- Cushions the hand against the flat inner wall of a rigid nylon hand shell, worn all day by someone with little feeling in the skin.
- Datum: wrist axis; X to the fingers, Y to the back of the hand.
- The wall's free edge has its corners at (-2, -10.4), (-16.5, -10), (-16.5, 4.3), (-3, 10), (14, 10.5), (30, 6.5), (53, 7.5), (88, 23.5), (97, 7) and (83, 0), rounded by 20, 4, 3, 12, 30, 20, 30, 10, 9 and 4 mm in turn.
- Below, thumb trough and palm arch leave the wall along (78, -4), (57, -8), (50, -11.5) and (22, -18).
- Flush in the wall: steel flanges 16 mm across at (0, 0) and 13 mm at (85, 10.5). An 8 mm rivet head lies sunk at (43.6, -3.6).
- There are up to 4 mm between wall and hand.
- Sweat; replaced when worn.
- 100 a year.

The danger is a pressure sore over hard metal, so one unbroken pad covers both flanges and the rivet head. It reaches at least 1.5 mm past the flanges.

It is closed-cell foam, which does not soak up sweat. At 3 mm it fits the room beside the hand and still bridges the edges of flanges and rivet hole. The wall is flat, so the pad is cut from sheet and needs no mould. A worn one is quickly replaced.

The outline follows the shell's edge about 0.5 mm inside it, so clothing does not catch and peel it. Below, it stops short of trough and arch, where the surface turns and a flat pad would wrinkle. All corners are rounded, by 3 mm or more, because sharp foam corners lift first.

CAD program (build123d, mm):

```python
"""Palm pad."""

import math
from build123d import *

PAD_T = 3
PALM_PAD = [(-16, -9.6, 4), (-16, 4, 3), (-3, 9.5, 12), (14, 10, 30), (30, 6, 20), (53, 7, 30), (87.8, 22.8, 9.5), (96.2, 7.3, 8.5), (78, -2.5, 4), (57, -6, 4), (50, -11, 5),
            (22, -16, 5), (-2, -9.6, 10)]  # over both flanges and the rivet head


def rounded(corners):
    """The face inside corners (x, y, radius)."""
    turns = []
    for before, (x, y, radius), after in zip(corners[-1:] + corners[:-1], corners, corners[1:] + corners[:1]):
        corner = Vector(x, y)
        back, on = (Vector(before[:2]) - corner).normalized(), (Vector(after[:2]) - corner).normalized()
        half = math.radians(back.get_angle(on)) / 2
        leg, crest = radius / math.tan(half), radius / math.sin(half) - radius
        turns.append((corner + back * leg, corner + (back + on).normalized() * crest, corner + on * leg) if radius else (corner, None, corner))
    edges = []
    for (start, crest, end), (following, _, _) in zip(turns, turns[1:] + turns[:1]):
        if crest is not None:
            edges.append(Edge.make_three_point_arc(start, crest, end))
        edges.append(Edge.make_line(end, following))
    face = Face(Wire(edges))
    return face if face.normal_at().Z > 0 else -face


with BuildPart() as pad:
    with BuildSketch():
        add(rounded(PALM_PAD))
    extrude(amount=PAD_T)

result = pad.part
```
